Carries the front casters of a 142 kg mobile robot whose arm must stand firm. From the robot's centre, x across and y forward, in mm:

- Casters, under the plate at 100 above the floor: M6 screws on a 48 mm square round x ±182, y 196. Up to 500 N each, 15 mm off the swivel axis.
- Chassis, on top: M6 at x ±148, y 146 and 186; its upright webs stand at x ±130.
- Scanner, on top, with M6 threads: x ±44, y 235 and 305.
- Low laser, below: M5 at x ±30, y 292.
- Bumper guides, on top: M5 at x ±73 and ±107, y 242.5.
- Skins, M4 from below: x ±208, y 158.
- Room: tyres reach y 100; skins lie at x ±234 and, pushed in, y 340, with rounded corners.
- Weight down here helps against tipping.
- 50 a year.

The casters stand outside the chassis webs, so the plate overhangs. At worst the load acts at 182 + 15 − 130 = 67 mm, which makes 500 N × 67 mm = 33.5 N m. A 100 mm strip of 12.7 mm plate sees 12 MPa from that. Strength would allow much less, but any bend here tilts the arm above.

Mild steel suits, because weight is welcome: the plate adds nearly 9 kg low down. It is laser cut and powder coated.

The thickness also takes threads directly, so casters, chassis feet, guides and low laser need no nuts. Scanner and skins have threads of their own and get clearance holes.

The outline follows the skins' rounded plan, 456 mm wide, and leaves about 6 mm at the sides. It runs from y 332 back to y 110, where it clears the tyres by 10 mm.

The part in build123d (millimetres):

```python
"""Front plate. The robot drives toward -y, so the brief's y is -y here; z = 0 is the floor."""

import math
from collections import namedtuple
from functools import cache
from build123d import *

BASE_LONG = 699
BASE_WIDE = 500
BUMPER_PROUD = 7
DISC_PROUD = 8
SKIN_X, SKIN_Y = BASE_WIDE / 2 - DISC_PROUD, (BASE_LONG - BUMPER_PROUD) / 2
SKIN_END_R = 450
SKIN_CORNER_R = 160
BRACKET_W = 30
BRACKET_SCREW = 34
SIDE_BRACKET_Y = 158
END_BRACKET_ANGLES = (-14, 0, 14)
SHEET_T = 3.04
PLATE_Z = 100
PLATE_T = 12.7
PLATE_EDGE = 110
PLATE_INSET = 14
SIDE_X = 130
FOOT_SCREW_X = 148
FOOT_SCREW_YS = (146, 186)
ARM_LONG = 155
ARM_LEAN = 15
PIVOT_BLOCK = (25.4, 64, 57.15)
PIVOT_SCREW_PITCH = 44
CASTER_AT = {-1: (182, -196), 1: (170, 226)}
CASTER_HOLES = 48
SCANNER_Y = -275
LOW_LASER_Y = -292
CHARGE_Y = 200
ROD_X = 90
GUIDE_Y = -280
GUIDE_LONG = 75
PLATE_TOP = PLATE_Z + PLATE_T
PIVOT_Y = ARM_LONG * math.cos(math.radians(ARM_LEAN))
PITCH = {2: 0.4, 2.5: 0.45, 3: 0.5, 4: 0.7, 5: 0.8, 6: 1, 8: 1.25, 10: 1.5, 12: 1.75}
CLEAR = {3: 3.4, 4: 4.5, 5: 5.5, 6: 6.6, 8: 9, 10: 11}
SUNK_HEAD = 2.24  # ISO 10642: head over thread diameter
Bore = namedtuple("Bore", "kind place d depth")


def chamfered(corners):
    """Corners of a polygon; a third number breaks that corner by so much."""
    out = []
    for k, (u, v, *size) in enumerate(corners):
        for far in (corners[k - 1], corners[(k + 1) % len(corners)]) if size else ():
            share = size[0] / math.dist((u, v), far[:2])
            out.append((u + (far[0] - u) * share, v + (far[1] - v) * share))
        out += [] if size else [(u, v)]
    return out


def outline(corners, plane=Plane.XY):
    with BuildSketch(plane) as sketch:
        with BuildLine():
            Polyline(*chamfered(corners), close=True)
        make_face()
    return sketch.sketch


def half_section(corners):
    """(radius, z) corners of a round piece."""
    return outline(corners, Plane.XZ)


def pilot_depth(size, depth):
    return depth + 2 * PITCH[size]


@cache
def bore_tool(kind, d, depth):
    r, point = d / 2, 0.3 * d
    if kind == "blind":
        core = (d - PITCH[d]) / 2
        side = [(r, 0.2), (r, -depth), (core, -depth), (core, -pilot_depth(d, depth)), (0, -pilot_depth(d, depth) - 0.6 * core)]
    elif kind == "sunk":
        head, r = SUNK_HEAD * d / 2, CLEAR[d] / 2
        side = [(head + 0.2, 0.2), (r, r - head), (r, -depth), (0, -depth)]
    else:
        side = [(r, 0.2), (r, -depth), (0, -depth - point * (kind not in ("tap", "fine")))]
    with BuildPart() as tool:
        revolve(half_section([(0, 0.2), *side]).rotate(Axis.Z, 40), Axis.Z)
    return tool.part


def bores(holes):
    return [h.place * bore_tool(h.kind, h.d, h.depth) for h in holes]


def under(places, depth):
    return [p * Pos(0, 0, -depth) for p in places]


def clear(places, size, depth):
    """Clearance holes for screws whose heads bear at places."""
    return [Bore("drill", p, CLEAR[size], depth) for p in places]


def tapped(places, size, depth, kind="tap"):
    return [Bore(kind, p, size, depth) for p in places]


def skin_plan(inset=0):
    with BuildSketch() as plan:
        Rectangle(2 * (SKIN_X - inset), BASE_LONG)
        for way in (1, -1):
            with Locations((0, way * (SKIN_END_R - SKIN_Y))):
                Circle(SKIN_END_R - inset, mode=Mode.INTERSECT)
        fillet(plan.vertices().filter_by(lambda v: abs(v.X) > SKIN_X - inset - 0.01), SKIN_CORNER_R - inset)
    return plan.sketch


def on_end(way, angle, z=0):
    """A place on the front (-1) or rear (1) arc of the plan, x pointing out."""
    return Pos(0, way * (SKIN_Y - SKIN_END_R), z) * Rot(0, 0, 90 * way + angle) * Pos(SKIN_END_R, 0, 0)


def on_side(side, y, z=0):
    return Pos(side * SKIN_X, y, z) * Rot(0, 0, 90 - 90 * side)


PLATE_SCREW = Pos(-BRACKET_SCREW, 0, PLATE_Z) * Rot(180, 0, 0)
BRACKET_SAG = (BRACKET_W / 2) ** 2 / (2 * (SKIN_END_R - 20))  # on the end arcs a bracket touches with its edges
SIDE_BRACKETS = {side: [on_side(side, y) for y in (-SIDE_BRACKET_Y, SIDE_BRACKET_Y)] for side in (1, -1)}
END_BRACKETS = {way: [on_end(way, a) * Pos(-BRACKET_SAG, 0, 0) for a in END_BRACKET_ANGLES] for way in (1, -1)}
SIDES = (1, -1)  # the robot's left is +x
DOWN = Rot(180, 0, 0)


def caster_place(side, way):
    return Pos(side * CASTER_AT[way][0], CASTER_AT[way][1], 0)


def caster_screws(side, way):
    return [caster_place(side, way) * Pos(u * CASTER_HOLES / 2, v * CASTER_HOLES / 2, PLATE_Z - 3) * DOWN for u in SIDES for v in SIDES]


def side_foot_screws(side, ways=SIDES):
    return [Pos(side * FOOT_SCREW_X, way * y, PLATE_TOP + SHEET_T) for way in ways for y in FOOT_SCREW_YS]


def pivot_block(side):
    return Pos(side * SIDE_X, PIVOT_Y, PLATE_Z) * Rot(0, 0, 90 - 90 * side)


PIVOT_SCREWS = [Pos(-PIVOT_BLOCK[0] / 2, v * PIVOT_SCREW_PITCH / 2, PLATE_T) for v in SIDES]
SCANNER_SCREWS = [Pos(x, SCANNER_Y + y, PLATE_Z) * DOWN for x in (-44, 44) for y in (-30, 40)]
LOW_LASER_SCREWS = [Pos(x, LOW_LASER_Y, PLATE_Z - 3) * DOWN for x in (-30, 30)]
GUIDE_FOOT_T = 9
GUIDE_SCREWS = [Pos(x, GUIDE_LONG / 2, GUIDE_FOOT_T) for x in (-17, 17)]
GUIDES = [Pos(x, GUIDE_Y, PLATE_TOP) for x in (-ROD_X, ROD_X)]
CHARGE_SCREWS = [Pos(x, CHARGE_Y, PLATE_Z - 9) * DOWN for x in (-41, 41)]


def plate_holes(way):
    brackets = [SIDE_BRACKETS[side][way > 0] for side in SIDES] + END_BRACKETS[1] * (way > 0)
    holes = clear([p * PLATE_SCREW for p in brackets], 4, PLATE_T)
    for side in SIDES:
        holes += tapped(under(caster_screws(side, way), 3) + under(side_foot_screws(side, [way]), SHEET_T), 6, PLATE_T)
    if way > 0:
        return holes + tapped(under(CHARGE_SCREWS, 9), 5, PLATE_T) + [Bore("sunk", pivot_block(side) * p, 8, PLATE_T) for side in SIDES for p in PIVOT_SCREWS]
    return holes + clear(SCANNER_SCREWS, 6, PLATE_T) + tapped(under(LOW_LASER_SCREWS, 3) + [g * p for g in GUIDES for p in under(GUIDE_SCREWS, GUIDE_FOOT_T)], 5, PLATE_T)


way = -1

with BuildPart() as plate:
    with BuildSketch(Plane.XY.offset(PLATE_Z)) as blank:
        add(skin_plan(PLATE_INSET))
        with Locations((0, way * (PLATE_EDGE + BASE_LONG / 2))):
            Rectangle(BASE_WIDE, BASE_LONG, mode=Mode.INTERSECT)
        fillet(blank.vertices().filter_by(lambda v: abs(abs(v.Y) - PLATE_EDGE) < 0.01), 8)
    extrude(amount=PLATE_T)
    add(bores(plate_holes(way)), mode=Mode.SUBTRACT)

result = plate.part
```
